Eight feet carry a 2.8 kg camera drone when it stands on rough ground. Each one sits under a screw that also holds the frame together.
- It bears on a flat round boss, 11 mm in diameter, and must not overhang it.
- On the boss's centre stands a metal sleeve, 4.5 mm in diameter and 2 mm high. An M3 cap screw clamps through the sleeve; its head is 5.5 mm wide and 3 mm high.
- The screw's clamp force must not depend on the foot, yet the screw must keep the foot on.
- A key must reach the screw from below with the foot in place.
- The screw head must stay clear of the ground.
- Worst landing: 68 N on one foot.
- Outdoor use, on grit and concrete.
- 4,000 a year; the moulder fills no wall below 1 mm reliably.

Grit and hard landings ask for a tough rubbery material, and 4,000 a year pays for a small mould: TPU, injection moulded.

The foot is a cone, 10.5 mm wide at the boss and 8 mm at the ground, so it stays on its seat and leaves the mould easily. It is 8.5 mm high. The screw head ends 5 mm below the boss, which leaves 3.5 mm of rubber before metal meets ground.

The floor is 2.25 mm thick round a 2 mm sleeve. The screw clamps on the sleeve and nips the floor by only 0.25 mm, enough to hold the foot without creep in the rubber loosening the joint. The 5.6 mm bore clears the head and lets the key in; it opens slightly toward the ground for draft.

At the ground the ring has about 23.8 mm², so 68 N gives 2.9 MPa. Its wall there is 1.1 mm; a ground end of 7.5 mm would leave only 0.85 mm, 0.15 mm under the moulder's limit. The lip's filling must still be proved on first shots.

CAD program (CadQuery, mm):

```python
"""Foot, drawn upside down: z = 0 is the face on the boss, and +z points to the ground."""

import cadquery as cq

FOOT_D, FOOT_TOP_D, FOOT_H, FOOT_BORE, FOOT_FLOOR = 10.5, 8, 8.5, 5.6, 2.25
FOOT_SLEEVE_D = 4.5


foot = (
    cq.Workplane("XZ")
    .polyline([
        (FOOT_SLEEVE_D / 2, 0),
        (FOOT_D / 2, 0),
        (FOOT_TOP_D / 2, FOOT_H),
        (FOOT_BORE / 2 + 0.1, FOOT_H),
        (FOOT_BORE / 2, FOOT_FLOOR),
        (FOOT_SLEEVE_D / 2, FOOT_FLOOR),
    ])
    .close()
    .revolve(360, (0, 0, 0), (0, 1, 0))
)

result = foot
```
